One place on a six-place pipette carousel. Radii are from the carousel's axis, heights from the holder's foot.

- Pipettes: 200 g, body up to 25 mm. Some hang by a rounded collar up to 34 mm across, others by a finger hook up to 20 mm wide. Both reach 10 mm behind the body and droop. The user must be able to set the holder for either, without tools.
- Rotor: a flat face at radius 22 mm. Dovetail guides on it, 2.3 mm thick, 16.4 mm at the neck and 20 mm at the head, stand at the foot (3.5 mm high) and at 101.2 to 108.7 mm. A flat ring, 0.3 mm below the foot, carries the holder.
- Catch: a sprung nose, 9 mm wide, reaches out to radius 26.5 mm with its underside starting at 16.8 mm.
- A cover passes above at 108.7 mm; the user can take it off by hand. Neighbours stand every 60°.
- Load: 10 N as a pipette is pressed home.
- Ethanol, bleach, UV.
- 180,000 a year.

Two ways of hanging could mean two products. I put a different fork at each end of one ASA moulding and make its back alike at both ends, so the user turns it over. One mould then serves all 180,000.

The cup fork has a ledge that falls 16° behind a rounded lip; the saddle fork has a seat that falls 20°. A drooping collar or hook settles inward on either, and the lower fork steadies the body.

The holder is 108 mm tall, which keeps the forces on the guides small: 10 N at about 50 mm from the rotor's face pulls the top outward with roughly 5 N. Dovetail grooves 7.5 mm long at both ends take the guides. Between them the back is a flared channel, 23.7 mm wide at its mouth, which steers the holder onto the 20 mm guides. A ridge near each end meets the catch.

Walls are about 2 mm, and slides in the mould hollow out the forks and grooves.

CAD program (build123d, mm):

```python
"""Holder."""

from functools import cache
from math import cos, radians, sin, tan
from build123d import *

STATIONS = 6
PITCH = 360 / STATIONS
CORNER = PITCH / 2  # the seams between holders lie half a pitch from their middles
WALL = 2
RIB = 1.2
DRAFT, PLAY = 0.6, 0.1
UP = (Align.CENTER, Align.CENTER, Align.MIN)
DRUM_R, HOLDER_H, HOLDER_GAP, EDGE_R = 29, 108, 0.7, 0.7
PIP, PIP_ANGLE = 0.3, 14  # two pips on each end; the lower pair stands on the ring
CUP_X, CUP_R, CUP_TIP, CUP_MOUTH, CUP_LEAN, DECK_W = 63.5, 20.5, 84, 17.2, 6, 26
CUP_DROP = 5.3  # the rim falls in an arc to the tips
CUP_RIM_R = ((CUP_TIP - DRUM_R - 1) ** 2 + CUP_DROP ** 2) / (2 * CUP_DROP)
LEDGE_X, LEDGE_R, LEDGE_DEPTH, LEDGE_TILT, STRUT_RISE = 78.5, 19.5, 7, 4, 10.5
LEDGE_FALL = 20  # behind its lip the ledge falls toward the drum, which keeps a pipette on it
CHEEK = (24, 12), (55, 14.7), (80, 15.3)  # x and half width of the saddle
SADDLE_X, SADDLE_R, SADDLE_TIP, SADDLE_H, CROWN_Z = 70, 16, 77, 17, -21
SEAT_LIP_Z, SEAT_LIP_R = 2, 2.5  # the saddle's seat rises to a rounded lip as the ledge does
CROWN_AXIS = Axis((0, 0, CROWN_Z), (1, 0, 0))  # the saddle arches about it from cheek to cheek
FLAT = 22
GUIDE_T, GUIDE_NECK, GUIDE_HEAD, GUIDE_PLAY = 2.3, 8.2, 10, 0.15
GUIDE_H = 7.5
LEAD = 0.5
CHANNEL_MOUTH = 11.9
STUD_D = 3.6
LATCH_W = 9
CATCH_X = 25.1
CATCH_Z = 16.5


def lean(height):
    """How far a drafted wall leans over that height."""
    return height * tan(radians(DRAFT))


def polar(r, angle):
    return r * cos(radians(angle)), r * sin(radians(angle))


def border(faces, others):
    """The edges at which two sets of faces meet."""
    return [edge for edge in faces.edges() if edge in others.edges()]


def cup_cone(inset):
    """The cup's wall, or its inside: round at the back, with arms that close in toward the mouth."""
    r, mouth = CUP_R - inset, (CUP_TIP + 2 + inset, CUP_MOUTH - 0.8 - 1.45 * inset)
    with BuildPart() as cone:
        with BuildSketch(Plane.XY.offset(HOLDER_H)):
            with BuildLine():
                ThreePointArc((CUP_X, -r), (CUP_X - r, 0), (CUP_X, r))
                for side in (1, -1):
                    TangentArc((CUP_X, side * r), (mouth[0], side * mouth[1]), tangent=(1, 0))
                Line(mouth, (mouth[0], -mouth[1]))
            make_face()
        extrude(amount=-25, taper=CUP_LEAN)
    return cone.part


@cache
def cup_hollow():
    """The room for a pipette's collar, which hooks over the rounded lip of a ledge; its mouth rounds the cup's rim."""
    with BuildPart() as ledge:
        with BuildSketch(Plane.XZ) as section:
            Polygon((15, -23), (50, -23), (50, (LEDGE_R - 50) * tan(radians(LEDGE_FALL))), (LEDGE_R, 0), align=None)
            fillet(section.vertices().sort_by_distance((LEDGE_R, 0))[0], 6)
        revolve()
    with BuildPart() as hollow:
        add(cup_cone(WALL / 2))
        with BuildSketch(Plane.XZ), Locations((DRUM_R + 1, HOLDER_H - CUP_RIM_R)):
            Circle(CUP_RIM_R)
        extrude(amount=CUP_R + 1, both=True, taper=DRAFT, mode=Mode.SUBTRACT)
        add(cup_cone(WALL))
        rim = hollow.faces().filter_by(lambda face: face.normal_at().Z < -0.9 and face.center().Z > HOLDER_H - CUP_DROP)
        walls = hollow.faces().filter_by(lambda face: face.bounding_box().size.Z > 20 and face.bounding_box().size.X > 10)
        fillet(border(rim, walls), EDGE_R)
        add(cup_cone(WALL - 0.4), mode=Mode.INTERSECT)
        with Locations(Location((LEDGE_X, 0, HOLDER_H - LEDGE_DEPTH), (0, LEDGE_TILT, 0))):
            add(ledge.part, mode=Mode.SUBTRACT)
        seat = hollow.faces().filter_by(lambda face: face.normal_at().Z < -0.3 and CUP_DROP < HOLDER_H - face.center().Z < 20)
        walls = hollow.faces().filter_by(lambda face: face.bounding_box().max.Z > HOLDER_H - CUP_DROP)
        fillet(border(seat, walls), WALL)
    return hollow.part


def cup_fork():
    """A cup on a deck, a strut and a middle web; the pocket at each side runs on under the ledge."""
    top, beside_web = HOLDER_H, Plane.XZ.offset(RIB / 2)
    with BuildPart() as side:
        with BuildSketch(Plane.XZ) as outline:
            with BuildLine():
                belly = ThreePointArc((FLAT, top - 23.5), (60, top - 16), (CUP_TIP, top - 12.5))
                rim = TangentArc((DRUM_R + 1, top), (CUP_TIP, top - CUP_DROP), tangent=(1, 0))
                Line(belly @ 1, rim @ 1)
                Polyline(rim @ 0, (FLAT, top), belly @ 0)
            make_face()
            fillet(outline.vertices().group_by(Axis.X)[-1], 1.2)
        extrude(amount=CUP_R + 1, both=True, taper=DRAFT)
    with BuildPart() as pockets:
        with BuildSketch(beside_web):
            Polygon((FLAT, top - 14), (58, top - 14), (58, top - 3.3), (FLAT, top - 1.8), align=None)
        extrude(amount=CUP_R, taper=-DRAFT)
        add(cup_cone(0), mode=Mode.SUBTRACT)
        for out, reach in (0, 57), (CUP_R, 65):
            with BuildSketch(beside_web.offset(out)):
                with BuildLine():
                    floor = PolarLine((FLAT, top - 21 - lean(out)), reach - FLAT, STRUT_RISE, length_mode=LengthMode.HORIZONTAL)
                    roof = PolarLine((FLAT, top - 8.7 + lean(out)), reach - FLAT - 5, -LEDGE_TILT, length_mode=LengthMode.HORIZONTAL)
                    TangentArc(roof @ 1, floor @ 1, tangent=roof % 1)
                    Line(roof @ 0, floor @ 0)
                make_face()
        loft()
        mirror(about=Plane.XZ)
    with BuildPart() as fork:
        with BuildSketch(Plane.XY.offset(top)), Locations((42, 0)):
            Rectangle(36, DECK_W)
        extrude(amount=-25)
        add(cup_cone(0))
        fillet([fork.edges().sort_by_distance((48, y, top - 8))[0] for y in (-DECK_W / 2, DECK_W / 2)], 8)
        add(side.part, mode=Mode.INTERSECT)
        add(pockets.part, mode=Mode.SUBTRACT)
        deck = fork.faces().filter_by(lambda face: face.normal_at().Z > 0.9 and face.center().Z > top - 4)
        flanks = fork.faces().filter_by(lambda face: abs(face.normal_at().Y) > 0.3)
        fillet(border(deck, flanks), EDGE_R)
    return fork.part


def saddle_plan(inset):
    """The outline of the saddle's cheeks, or of the room between them."""
    with BuildSketch() as plan:
        with BuildLine():
            cheeks = [ThreePointArc(*[(x, side * (y - inset)) for x, y in CHEEK]) for side in (-1, 1)]
            for end in (0, 1):
                Line(cheeks[0] @ end, cheeks[1] @ end)
        make_face()
    return plan.sketch


def saddle_trough(grow):
    """The crowned trough behind the saddle's collar; grown by a wall, its skin is the seat for a finger hook."""
    with BuildPart() as trough:
        with BuildSketch(Plane.XY.offset(CROWN_Z)) as section:
            top, dip = 30 - CROWN_Z, (42.5 - 0.8 * grow, 7 - grow - CROWN_Z)
            Polygon((32 - 1.1 * grow, top), dip, (100, dip[1]), (100, top), align=None)
            fillet(section.vertices().sort_by_distance(dip)[0], 10 + grow)
        revolve(axis=CROWN_AXIS, revolution_arc=180)
        with Locations((SADDLE_X, 0, -10)):
            Cone(SADDLE_R - grow + 0.5, SADDLE_R - grow - 0.7, 45, align=UP, mode=Mode.SUBTRACT)
        collar = trough.faces().filter_by(GeomType.CONE).sort_by(Axis.X)[-1]
        fillet(collar.edges().filter_by(lambda edge: edge.bounding_box().max.Z < SADDLE_H), 2.5 + grow)
        split(bisect_by=Plane.YZ.offset(SADDLE_X), keep=Keep.BOTTOM)
    return trough.part


@cache
def saddle_hollow():
    """The room between the cheeks: under the seat, inside the collar, and two pockets beside a rib at the root."""
    r = SADDLE_R - WALL
    with BuildPart() as lip:
        with BuildSketch(Plane.YZ) as section:
            Polygon((r, SEAT_LIP_Z), (r + 12, SEAT_LIP_Z + 12 * tan(radians(LEDGE_FALL))), (r + 12, 20), (r - 0.4, 20), align=None)
            fillet(section.vertices().sort_by(Axis.Y)[0], SEAT_LIP_R)
        revolve(revolution_arc=180)
    with BuildPart() as hollow:
        with BuildSketch():
            add(saddle_plan(WALL - 0.2))
            Circle(DRUM_R - lean(SADDLE_H + 1), mode=Mode.SUBTRACT)
        extrude(amount=SADDLE_H + 1, taper=DRAFT)
        add(saddle_trough(WALL), mode=Mode.SUBTRACT)
        with Locations((SADDLE_X, 0, 0)):
            add(lip.part, mode=Mode.SUBTRACT)
        with BuildSketch(Plane.XY.offset(10)), Locations((34, 0)):
            Rectangle(14, 1.6)
        extrude(amount=SADDLE_H, taper=-DRAFT, mode=Mode.SUBTRACT)
    return hollow.part


def saddle_fork():
    """Two cheeks that sweep up to their tips, with the seat and a half-round collar between them."""
    with BuildPart() as fork:
        extrude(saddle_plan(0), SADDLE_H + 1, dir=(0, 0, 1))
        with BuildSketch(Plane.XZ) as outline:
            with BuildLine():
                sweep_up = TangentArc((45, 0), (SADDLE_TIP, 2.5), tangent=(1, 0))
                Polyline(sweep_up @ 1, (SADDLE_TIP, 9.3), (50, 12.6), (FLAT, 2 * SADDLE_H), (FLAT, 0), sweep_up @ 0)
            make_face()
            for corner, radius in (sweep_up @ 1, 3.5), ((SADDLE_TIP, 9.3), 1.5):
                fillet(outline.vertices().sort_by_distance(corner)[0], radius)
        extrude(amount=SADDLE_R, both=True, taper=DRAFT, mode=Mode.INTERSECT)
        add(saddle_trough(0), mode=Mode.SUBTRACT)
        with BuildSketch(Plane.XZ):  # the root is arched like the trough
            Polygon((FLAT, SADDLE_H + 0.5), (46, SADDLE_H - 3), (46, 30), (FLAT, 30), align=None)
        revolve(axis=CROWN_AXIS, mode=Mode.SUBTRACT)
        flanks = fork.faces().filter_by(GeomType.CYLINDER).filter_by(lambda face: abs(face.normal_at().Y) > 0.95)
        fillet(flanks.edges().filter_by_position(Axis.X, DRUM_R, SADDLE_TIP), EDGE_R)
    return fork.part


@cache
def holder_body():
    """A sixth of the drum with both forks, before it is hollowed."""
    edge = HOLDER_GAP / 2 / sin(radians(CORNER))
    with BuildPart() as body:
        with BuildSketch() as section:
            with Locations((edge, 0)):
                Polygon((0, 0), polar(40, -CORNER), polar(40, CORNER), align=None)
            Circle(DRUM_R, mode=Mode.INTERSECT)
            split(bisect_by=Plane.YZ.offset(FLAT + PLAY))
            fillet(section.vertices().filter_by(lambda v: abs(v.Y) > 13), 0.4)
        extrude(amount=HOLDER_H)
        add([cup_fork(), saddle_fork()])
        with Locations(Pos(Z=HOLDER_H), Rot(X=180)), PolarLocations(DRUM_R - 1, 2, -PIP_ANGLE, 4 * PIP_ANGLE):
            Cone(0.9, 0.8, PIP, align=UP)
    return body.part


@cache
def back_hollow():
    """The flared channel along the back, less the sprue's stud in the middle and a ridge for the latch near each end."""
    length, flare = HOLDER_H - 2 * (GUIDE_H - PIP), (CHANNEL_MOUTH - GUIDE_HEAD - LEAD) / GUIDE_T
    with BuildPart() as hollow:
        for depth in (0, DRUM_R - FLAT):
            with BuildSketch(Plane.YZ.offset(FLAT + depth)), Locations((0, HOLDER_H / 2)):
                Rectangle(2 * (CHANNEL_MOUTH - flare * depth), length - 2 * lean(depth))
        loft(ruled=True)
        Cylinder(DRUM_R - WALL, HOLDER_H, align=UP, rotation=(0, 0, 180), mode=Mode.INTERSECT)
        with BuildSketch(Plane.XZ), Locations((CATCH_X, CATCH_Z), (CATCH_X, HOLDER_H - CATCH_Z)):
            Polygon((0, 0.25), (0, -0.25), (1, -1.25), (2.5, -1.3), (2.5, 1.3), (1, 1.25), align=None)
        extrude(amount=LATCH_W / 2, both=True, mode=Mode.SUBTRACT)
        with Locations(Location((FLAT + PLAY, 0, HOLDER_H / 2), (0, 90, 0))):
            Cone(STUD_D / 2, STUD_D / 2 + 0.1, 6, align=UP, mode=Mode.SUBTRACT)
    return hollow.part


@cache
def guide_hollows():
    """The dovetail groove at the lower and at the upper end of the back, with a chamfered mouth."""
    with BuildPart() as groove:
        for z, ease in (0, LEAD), (LEAD, 1.5 * lean(GUIDE_H - LEAD)), (GUIDE_H, 0):
            neck = GUIDE_NECK + GUIDE_PLAY + ease
            with BuildSketch(Plane.XY.offset(z)):
                Polygon((FLAT, -neck), (FLAT + 6, -neck - 6), (FLAT + 6, neck + 6), (FLAT, neck), align=None)
        loft(ruled=True)
        Cone(DRUM_R - WALL, DRUM_R - WALL - lean(GUIDE_H), GUIDE_H, align=UP, rotation=(0, 0, 180), mode=Mode.INTERSECT)
    return groove.part, Location((0, 0, HOLDER_H), (180, 0, 0)) * groove.part


with BuildPart() as holder:
    add(holder_body())
    for hollow in cup_hollow(), saddle_hollow(), back_hollow(), *guide_hollows():
        add(hollow, mode=Mode.SUBTRACT)

result = holder.part
```
